- Holds a bus's rear anti-roll bar under the frame.
- Datum: the middle of the bar's axis. y runs across the bus, z upward.
- Two saddles clamp the bar at y ±345. Each has a flat top at z 40, 60 wide, with two M16 bolts from below, 64 ahead of the axis and 64 behind it.
- Two upright frame plates face each other at y ±398. They reach at least 85 ahead of and behind the axis at this height.
- The bar's ends, at y ±450, are pushed by up to 60 kN, one up and the other down.
- Spray, salt and stones.
- One in each bus, 50 buses a year.

When the bus leans, one saddle pulls down and the other pushes up with 60 x 450 / 345 = 78 kN. One plate across the full 796 takes both and ties the two frame plates together; two separate pads would twist each frame plate on its own.

The plate is S355, 170 wide and 25 thick, laser cut to fit between the frame plates and be welded to them. Each end carries 78 x 690 / 796 = 67.6 kN. At the saddle, 53 from the weld, the bending is 3.6 kN m. Less its two holes, the section is 138 wide there and sees 250 MPa against a yield of 345.

The four holes are tapped M16 right through, which gives the bolts 25 of thread. The saddles can so be fitted from below without reaching over the plate.

The model, in build123d:

```python
"""Roll bar seat. It is welded between the two frame plates. Here z 0 is its underside, 40 above the bar's axis."""

import math
from build123d import *

def rect(u0, u1, v0, v1, radius=0):
    return [(u0, v0, radius), (u1, v0, radius), (u1, v1, radius), (u0, v1, radius)]


def centred(width, height, radius=0):
    return rect(-width / 2, width / 2, -height / 2, height / 2, radius)


FORK = 80
LUG = 12
LINK_Y = 450
SADDLE_Y = 345
SADDLE_BOLTS = [(-64, 0), (64, 0)]
ROLL_SEAT = (170, 25)
PLAN = Plane.XY
ADD = Mode.ADD
CUT = Mode.SUBTRACT


def outline(points, grow=0):
    """A face through the corners (u, v) or (u, v, radius), offset outward by grow."""
    spots = [Vector(p[0], p[1]) for p in points]
    hand = math.copysign(1, sum(a.cross(b).Z for a, b in zip(spots, spots[1:] + spots[:1])))
    corners = []
    for k, here in enumerate(spots):
        come, go = (here - spots[k - 1]).normalized(), (spots[(k + 1) % len(spots)] - here).normalized()
        turn = math.atan2(come.cross(go).Z, come.dot(go))
        outward = (Vector(come.Y, -come.X) + Vector(go.Y, -go.X)).normalized() * hand
        convex = math.copysign(1, turn * hand)
        tip = here + outward * (grow / math.cos(turn / 2))
        radius = max(points[k][2] + grow * convex, 0.5) if len(points[k]) > 2 and points[k][2] else 0
        leg = radius * abs(math.tan(turn / 2))
        corners.append((tip - come * leg, tip - outward * (convex * radius * (1 / math.cos(turn / 2) - 1)), tip + go * leg))
    edges = []
    for (start, middle, end), following in zip(corners, corners[1:] + corners[:1]):
        if (end - start).length > 1e-6:
            edges.append(Edge.make_three_point_arc(start, middle, end))
        if (following[0] - end).length > 1e-6:
            edges.append(Edge.make_line(end, following[0]))
    return Face(Wire(edges))


def pad(plane, points, start, end, mode=ADD, grow=0):
    """Extrudes an outline on a plane from start to end along its normal."""
    extrude(plane.offset(start) * outline(points, grow), amount=end - start, dir=plane.z_dir, mode=mode)


def rounds(plane, spots, diameter, start, end, mode=ADD):
    """Extrudes a circle at each spot (u, v) of a plane."""
    discs = [plane.offset(start) * Pos(u, v) * Face(Wire.make_circle(diameter / 2)) for u, v in spots]
    extrude(discs, amount=end - start, dir=plane.z_dir, mode=mode)


def holes(plane, spots, diameter, start, end):
    rounds(plane, spots, diameter, start, end, CUT)


points = centred(ROLL_SEAT[0], 2 * (LINK_Y - FORK / 2 - LUG))
thickness = ROLL_SEAT[1]
drilled = {16: [(u, s * SADDLE_Y) for s in (-1, 1) for u, _ in SADDLE_BOLTS]}
windows = ()

with BuildPart() as part:
    pad(PLAN, points, 0, thickness)
    for window in windows:
        pad(PLAN, window, 0, thickness, CUT)
    for diameter, spots in (drilled or {}).items():
        holes(PLAN, spots, diameter, 0, thickness)

result = part.part
```
